The head of an animated figure turns with a neck tube, and this lever turns the tube. From the neck's axis, a link's M3 ball joint pulls and pushes 20 mm to the front; its ball rests on the lever's upper face, 2 mm above the shoulder of a brass hub. The hub's seat above that shoulder is 13.9 mm in diameter with one flat, 5.95 mm from the axis toward the figure's right. A flat steel wall stands 19 mm behind the axis. The link swings the head from −14° to 15.5° with a few newtons, and 16 N at most. When a visitor twists the head, the lever must stop it on that wall a few degrees beyond the working range; 25 N acting 65 mm from the axis is the worst case. It works indoors, and 20 are made a year.

Both jobs, driving and stopping, fit in one flat plate. It is laser-cut from 2 mm brass sheet, which fills the height between hub and ball and solders well to the brass hub. The 14 mm seat has a flat at 6 mm, which sets the lever's angle on the hub. The plate also fits upside down, and its front arm would then point backward. So check it before soldering: seen from above, with the front arm pointing away from you, the flat must be on the right.

The front arm has a 3.2 mm hole at 20 mm for the joint's M3 screw.

Two toes point backward, with 3 mm tip radii centred 21 mm from the axis. They are angled to touch the wall at −18° and 19°, which is 4° and 3.5° beyond the working range.

The worst twist is 25 × 65 = 1,625 N mm. The toe touches 13.6 mm to the side of the axis, so it takes about 120 N. Of that, 78 N bends it, 11 mm from where it leaves the root. The toe is about 14 mm wide there, so the stress is 78 × 11 / 65 = 13 MPa. That taper from a 10 mm root radius keeps the toes stiff.

The part in build123d (millimetres):

```python
"""Neck lever."""

import math
from build123d import *

SHEET = 2
SHOULDER_Y = 9
BACK_Y = 19
SHOULDER_LEVER = 25
STOPS = {"shoulder": (-10, 20.5), "neck": (-18, 19), "nod": (-11.5, 7.5)}  # degrees at which each lever's toes land on their stops; this lever is "neck"
NECK_LEVER = 20
CRANK_ARM = 22
NOD_Z = 170
NOD_LEVER = 25
FORK_Z = 150
BLOCK_SIDE_ZS = (15, 33)


def lever_outline(root_r, tips):
    """Arms (x, y, radius) that taper from a round root."""
    with BuildSketch() as outline:
        Circle(root_r)
        for x, y, r in tips:
            way, spread = math.atan2(y, x), math.acos((root_r - r) / math.hypot(x, y))
            a, b = (Vector(math.cos(way + s * spread), math.sin(way + s * spread)) for s in (-1, 1))
            Polygon(a * root_r, Vector(x, y) + a * r, Vector(x, y) + b * r, b * root_r, align=None)
            with Locations((x, y)):
                Circle(r)
    return outline.sketch


def toes(stops, bearing, gap, reach, r):
    """Two arms for lever_outline() that land, at the angles of the stops, on a wall that lies at that bearing and gap from the pivot."""
    return [(*polar(reach, bearing - math.copysign(math.degrees(math.acos((gap - r) / reach)), stop) - stop), r) for stop in stops]


def keyed_hole(d, flat):
    """A round hole with one flat, toward y."""
    with BuildSketch() as hole:
        Circle(d / 2)
        split(bisect_by=Plane.XZ.offset(-flat))
    return hole.sketch


def plate(outline, thickness, holes=()):
    """The outline with its holes (x, y, d), from z = 0 up."""
    with BuildPart() as part:
        with BuildSketch():
            add(outline)
            for x, y, d in holes:
                with Locations((x, y)):
                    Circle(d / 2, mode=Mode.SUBTRACT)
        extrude(amount=thickness)
    return part.part


def polar(r, degrees):
    return r * math.cos(math.radians(degrees)), r * math.sin(math.radians(degrees))


SHOULDER_SEAT, NECK_SEAT, CRANK_SEAT = (10, 3.5), (14, 6), 8  # diameter, and the flat that clocks a lever on its hub
LEVERS = {
    "shoulder": (7.5, [(-SHOULDER_LEVER, 0, 4), *toes(STOPS["shoulder"], 0, BACK_Y - SHOULDER_Y, 14, 2.5)], [(-SHOULDER_LEVER, 0, 3.2)], (SHOULDER_SEAT, 0)),
    "neck": (10, [(0, -NECK_LEVER, 4), *toes(STOPS["neck"], 90, BACK_Y, 21, 3)], [(0, -NECK_LEVER, 3.2)], (NECK_SEAT, 90)),
    "crank": (6.5, [(-CRANK_ARM, 0, 4), (0, CRANK_ARM, 4)], [(0, 0, CRANK_SEAT), (-CRANK_ARM, 0, 3.2), (0, CRANK_ARM, 3.2)], None),
    "nod": (6.5, [(NOD_LEVER, 0, 4), (0, BLOCK_SIDE_ZS[1], 4.5), *toes(STOPS["nod"], -90, NOD_Z - FORK_Z, 22, 3)], [(0, 0, CRANK_SEAT), (NOD_LEVER, 0, 3.2), *((0, z, 3.2) for z in BLOCK_SIDE_ZS)], None),
}
name = "neck"

root, arms, holes, seat = LEVERS[name]
with BuildPart() as part:
    add(plate(lever_outline(root, arms), SHEET, holes))
    if seat:
        extrude(Rot(0, 0, seat[1]) * keyed_hole(*seat[0]), SHEET, mode=Mode.SUBTRACT)

result = part.part
```
